To correct its span, a laboratory balance lowers a built-in mass of 100 g onto its own load stem, and this is that mass. Taking its axis and its parked underside as datum, the stem is 9 mm thick and passes up through it; a flat seat on the stem, 18.5 mm across, waits 2.5 mm below, with a centring cone 13 mm wide at its foot. Two lifting tips of 1.21 mm sheet carry the weight, their outer faces 17.6 mm to either side of the axis; each is a 60 degree point, rounded at 1 mm, that reaches 5 mm above the datum, and they sink 4.9 mm to leave the weight free. A leaf spring holds it down when parked, fixed ribs stand 9.5 mm up, room reaches 28 mm from the axis, a magnet works nearby, the mass must not drift, and 2,500 are made a year.

The stem runs through the weight, so it is a ring. I chose stainless 316 because it doesn't rust and is barely magnetic; a pull from the nearby magnet would count as mass. It is turned from bar and polished, so that dirt finds little hold.

At 46 mm across, 14 mm bore and 8.5 mm high it comes to about 100 g and stays 1 mm under the ribs. When parked, the bore clears the stem by 2.5 mm all round. On the seat it has 0.5 mm round the foot of the cone, which guides it to the centre.

Two 60 degree notches are milled into the underside. Their flanks slide on the tips and bring the ring back to the same place each time. They are 6 mm deep, 1 mm more than the tips reach, so the tips bear on the flanks and not in the apex. Conical ends limit sideways movement.

The model, in OpenSCAD:

```openscad
// Calibration weight.

$fn = 96;

PLAY = 0.3;
WEIGHT_D = 46;  // 100 g
WEIGHT_H = 8.5;
WEIGHT_BORE = 14;
VEE_DEPTH = 6;  // two notches under the weight, and the arm's tips in them
VEE_ANGLE = 60;
ARM_T = 1.21;
ARM_HALF = 17.6;
VEE_X = [ARM_HALF - ARM_T - PLAY, ARM_HALF + PLAY];
VEE_SLOPE = tan(VEE_ANGLE / 2);
eps = 0.01;

module weight_profile() {
    r = WEIGHT_D / 2;
    inner = WEIGHT_BORE / 2;
    edge = 0.5;
    polygon([
        [inner + edge, 0],
        [r - edge, 0],
        [r, edge],
        [r, WEIGHT_H - edge],
        [r - edge, WEIGHT_H],
        [inner, WEIGHT_H],
        [inner, edge]
    ]);
}

// A notch along x with conical ends, open at the bottom.
module vee() {
    mouth = (VEE_DEPTH + eps) * VEE_SLOPE;
    hull()
        for (x = VEE_X)
            translate([x, 0, -eps])
                cylinder(h = VEE_DEPTH + eps, r1 = mouth, r2 = 0);
}

module weight() {
    difference() {
        rotate_extrude() weight_profile();
        vee();
        mirror([1, 0, 0]) vee();
    }
}

weight();
```
